Where a robot's hose turns downward it slides through a curved plastic liner, and this piece holds the liner down on its saddle. The liner's seat is a 74 mm cylinder, 30.4 mm long between two shoulders. In the plane of its axis it has two flat wings, 3 mm thick in all and reaching 47 mm to either side, which must be gripped so that the liner cannot turn. Two M6 screws, 106 mm apart about the axis, go down through the saddle. Allow 200 N from the hose. Some clamps hang upside down. At two per machine, 120 are needed a year.

To grip both the round seat and the wings, the cap is a half ring with an ear on each side. Its lower faces stop 1.5 mm above the axis, so they land on the wings just as the 74 mm bore closes on the liner. At 30 mm wide it drops between the shoulders, which stop the liner from sliding out.

The arch is 6 mm thick and the ears are 6.5 mm. With 100 N on each ear the stress is slight; the thickness is there to stay straight under the screws, which pull 6 mm outside the wings. It does so only if they are tightened lightly. At the usual 10 N m an M6 screw pulls about 9 kN, and 9000 x 6 / (30 x 6.5² / 6) is 256 MPa, past the 240 MPa at which 6061-T6 may yield. So set them to 2 N m, with thread locker: 1.8 kN bends the ear to 51 MPa, spares the plastic wings and is still far above the hose's 100 N. Fillets of 5.5 mm join arch and ear and still leave a flat for each screw head. The holes are 6.6 mm.

The profile is the same right through, so I mill it from 6061-T6 flat bar, which needs neither pattern nor die.

CAD program (FreeCAD, mm):

```python
"""Guard cap."""

import math
import FreeCAD as App
import Part
from FreeCAD import Vector

bore = 74
w = 30
length = 120
screws = 106
strap = 6
ear = 8
gap = 1.5
fillet = 5.5
clearance = 6.6  # M6


def at(y, z):
    """A point of the profile, on the cap's end face."""
    return Vector(-w / 2, y, z)


def line(a, b):
    return Part.LineSegment(at(*a), at(*b)).toShape()


def arc(a, b, c):
    return Part.Arc(at(*a), at(*b), at(*c)).toShape()


inner = bore / 2
outer = inner + strap
inner_y = math.sqrt(inner**2 - gap**2)

# Fillet between the strap and the top of the ear
centre_z = ear + fillet
centre_y = math.sqrt((outer + fillet)**2 - centre_z**2)
strap_y = centre_y * outer / (outer + fillet)
strap_z = centre_z * outer / (outer + fillet)
angle = (math.atan2(-centre_z, -centre_y) - math.pi / 2) / 2
mid_y = centre_y + fillet * math.cos(angle)
mid_z = centre_z + fillet * math.sin(angle)

profile = Part.Wire([
    line((inner_y, gap), (length / 2, gap)),
    line((length / 2, gap), (length / 2, ear)),
    line((length / 2, ear), (centre_y, ear)),
    arc((centre_y, ear), (mid_y, mid_z), (strap_y, strap_z)),
    arc((strap_y, strap_z), (0, outer), (-strap_y, strap_z)),
    arc((-strap_y, strap_z), (-mid_y, mid_z), (-centre_y, ear)),
    line((-centre_y, ear), (-length / 2, ear)),
    line((-length / 2, ear), (-length / 2, gap)),
    line((-length / 2, gap), (-inner_y, gap)),
    arc((-inner_y, gap), (0, inner), (inner_y, gap)),
])
part = Part.Face(profile).extrude(Vector(w, 0, 0))

for y in (-screws / 2, screws / 2):
    part = part.cut(Part.makeCylinder(clearance / 2, ear + 1, Vector(0, y, 0)))

result = part
Part.show(result)
```
